- Last nozzle of a two-stage ejector cartridge. It draws in the second stage's air and leads everything to the exhaust.
- Datum: the housing's exhaust face; depths run inward. The bore is 11.2 mm and opens into a suction pocket from 11 to 27 mm deep.
- The nozzle before it ends in a shoulder 25 mm deep. From there a 7.03 mm spigot, 3 mm long, reaches toward the exhaust to be pressed in, followed by a nose that tapers from 5.4 to 4.8 mm and ends 7 mm from the shoulder. Its outlet is 3.8 mm.
- Seal to the bore: O-ring with 1.5 mm cord.
- A 2 mm plate with a 9.8 mm hole lies on the exhaust face and holds the cartridge in against 38 N at 6 bar.
- For cleaning, the whole cartridge must be drawn out by this end.
- 900 a year.

The upstream end is a skirt with a 7 mm reamed seat for the spigot. Four 4 mm windows, centred 5.3 mm from its face, open into the suction pocket; they begin 0.3 mm beyond the spigot's end. A short funnel leads to the 6.3 mm throat, and an 8 degree cone widens to 7 mm at the outlet.

The body is 11.1 mm across and 24.8 mm long, so it stops 0.2 mm below the exhaust face and the plate never clamps it. The O-ring sits 5.5 mm deep, in the middle of the land between face and pocket.

For pulling, an 8.4 mm neck passes through the plate and ends in a 9.6 mm collar. The collar slips through the 9.8 mm hole as the plate goes on and stands 0.5 mm clear of it. The 11.1 mm shoulder behind it can't follow.

It is turned from 6061: outside, collar, throat and cone in one chucking, then the skirt, and the windows are cross-drilled.

The part in CadQuery (millimetres):

```python
"""Diffuser. z = 0 is its upstream end, 25 mm inside the housing's exhaust face, and +z points toward the exhaust."""

import math
import cadquery as cq

GLAND = 1.25
GROOVE_W = 2
TRAIN_L = 57
TRAIN_BORES = (9, 10.2, 11.2)  # stepped, so that each O-ring passes the wider lands free and meets only its own
REAM_STOCK = 0.2
NOZZLE_PLAY, TRAIN_PLAY = 0.1, 0.2
SKIRT_D, SKIRT_L, SKIRT_WINDOW_D, SKIRT_WINDOW_AT, FUNNEL_ANGLE = 7, 8, 4, 5.3, 60
DRIVE_L = 8.5
MIXER_L = 23.5
DIFFUSER_L = TRAIN_L - TRAIN_PLAY - DRIVE_L - MIXER_L
DIFFUSER_RING_AT, DIFFUSER_THROAT, DIFFUSER_EXIT = 19.5, 6.3, (7, 8)
PULL_NECK_D, PULL_NECK_L, PULL_COLLAR_D, PULL_L = 8.4, 2.7, 9.6, 4.2
STEP_LEAD_IN = 0.3


def taper_length(d, to_d, angle):
    """Length of a taper of that included angle."""
    return (d - to_d) / 2 / math.tan(math.radians(angle / 2))


def groove(bore, middle, radius, gland=GLAND):
    """Corners of an O-ring groove in a shaft of that radius, which runs in that bore."""
    return [
        (radius, middle - GROOVE_W / 2),
        (bore / 2 - gland, middle - GROOVE_W / 2),
        (bore / 2 - gland, middle + GROOVE_W / 2),
        (radius, middle + GROOVE_W / 2),
    ]


r = (TRAIN_BORES[2] - NOZZLE_PLAY) / 2
neck, collar = PULL_NECK_D / 2, PULL_COLLAR_D / 2
tip = DIFFUSER_L + PULL_L

# Half section (radius, z) of the outside from the upstream end, with the cartridge's collar
outside = [
    (r - 0.7, 0),
    (r, 0.7),
    *groove(TRAIN_BORES[2], DIFFUSER_RING_AT, r),
    (r, DIFFUSER_L - 0.2),
    (r - 0.2, DIFFUSER_L),
    (neck, DIFFUSER_L),
    (neck, DIFFUSER_L + PULL_NECK_L),
    (collar, DIFFUSER_L + PULL_NECK_L),
    (collar, tip - 0.3),
    (collar - 0.3, tip),
]

# The cone that widens from the throat to the mouth, the funnel, and the reamed seat in the skirt
mouth, exit_angle = DIFFUSER_EXIT
drill_d = SKIRT_D - REAM_STOCK  # the funnel is no wider than the skirt is drilled
inside = [
    (mouth / 2, tip),
    (DIFFUSER_THROAT / 2, tip - taper_length(mouth, DIFFUSER_THROAT, exit_angle)),
    (DIFFUSER_THROAT / 2, SKIRT_L + taper_length(drill_d, DIFFUSER_THROAT, FUNNEL_ANGLE)),
    (drill_d / 2, SKIRT_L),
    (drill_d / 2, SKIRT_L - 0.5),
    (SKIRT_D / 2, SKIRT_L - 0.5),
    (SKIRT_D / 2, STEP_LEAD_IN),
    (SKIRT_D / 2 + STEP_LEAD_IN, 0),
]

nozzle = cq.Workplane("XZ").polyline(outside + inside).close().revolve(360, (0, 0, 0), (0, 1, 0))

# The four windows through which it draws
for plane in ("XZ", "YZ"):
    window = (
        cq.Workplane(plane, origin=(0, 0, SKIRT_WINDOW_AT))
        .circle(SKIRT_WINDOW_D / 2)
        .extrude(2 * r, both=True)
    )
    nozzle = nozzle.cut(window)

result = nozzle
```
